The front cross tube of a conveyor frame lies on top of two uprights that belong to another frame. Design the lug that fixes it to each upright. All tubes are stainless, 50 x 50 x 2 mm, and the cross tube is centred over the upright.

Take the bolt's axis as the datum. An M8 bolt passes sideways through the middle of the upright, 24 mm below the underside of the cross tube. The lug belongs to the cross tube and lies against the upright's side face. The uprights carry the weight. The lug only has to stop the conveyor from sliding lengthwise, when a drive pushes with up to 2.7 kN, shared by two lugs. The joint must come apart again. Indoors, dry. Yearly need: 24.

Since the weight goes straight down into the upright, the lug sees only 1.35 kN along the conveyor, in its own plane. A flat tab of 5 mm stainless 304 is enough. It is laser cut and welded by its top edge to the underside of the cross tube.

The tab is 40 mm wide, which leaves 5 mm on each side of the 50 mm tube for the weld to run round its ends. The weld lies on the outer face and the two ends only. On the face toward the upright, a bead would land on the upright's top edge and hold the cross tube up. At the weld the load bends the tab with 1,350 × 24 / (5 × 40² / 6) = 24 MPa. A weld throat of 2 mm along the outer face alone sees 1,350 × 24 / (2 × 40² / 6) = 61 MPa, still far below the 210 MPa or so at which stainless 304 yields.

The hole is 9 mm for the M8 bolt. That gives 0.5 mm of room all round when the two frames meet. Below the axis the tab runs on for 18 mm, so 13.5 mm of metal is left under the hole. The corners are rounded to 2 mm.

The model, in build123d:

```python
"""Tie lug."""

from build123d import *

X = Vector(1, 0, 0)
Y = Vector(0, 1, 0)
LEG_TUBE = (50, 50, 2)
TAB = 5
CLEAR = {4: 4.5, 5: 5.5, 6: 6.6, 8: 9, 10: 11, 12: 13.5, 14: 15.5, 16: 17.5}  # ISO 273 clearance holes
TIE_TOP = 1299
TIE_BOLT_Z = 1225


def span(size):
    return size if isinstance(size, tuple) else (-size / 2, size / 2)


def rods(d, points, way, length, mode=Mode.ADD):
    with Locations(*(Plane(p, z_dir=way) for p in points)):
        Cylinder(d / 2, length, align=(Align.CENTER, Align.CENTER, Align.MIN), mode=mode)


def holes(d, points, way, depth):
    rods(d, points, way, depth, Mode.SUBTRACT)


def prism(sketch, axis, size, mode=Mode.ADD):
    """Extrudes a sketch drawn in (y, z), (x, z) or (x, y) along X, Y or Z."""
    start, end = span(size)
    plane = Plane.YZ if axis == X else Plane.XZ if axis == Y else Plane.XY
    extrude(Pos(axis * start) * plane.location * sketch, end - start, dir=axis, mode=mode)


def outline(points, radius=0):
    with BuildSketch() as sketch:
        with BuildLine():
            Polyline(*points, close=True)
        make_face()
        if radius:
            fillet(sketch.vertices(), radius)
    return sketch.sketch


def oblong(u, v, radius=0):
    (u0, u1), (v0, v1) = span(u), span(v)
    return outline([(u0, v0), (u1, v0), (u1, v1), (u0, v1)], radius)


with BuildPart() as piece:
    prism(oblong(40, (-18, TIE_TOP - LEG_TUBE[1] - TIE_BOLT_Z), 2), X, TAB)
    holes(CLEAR[8], [(-TAB / 2, 0, 0)], X, TAB)

result = piece.part
```
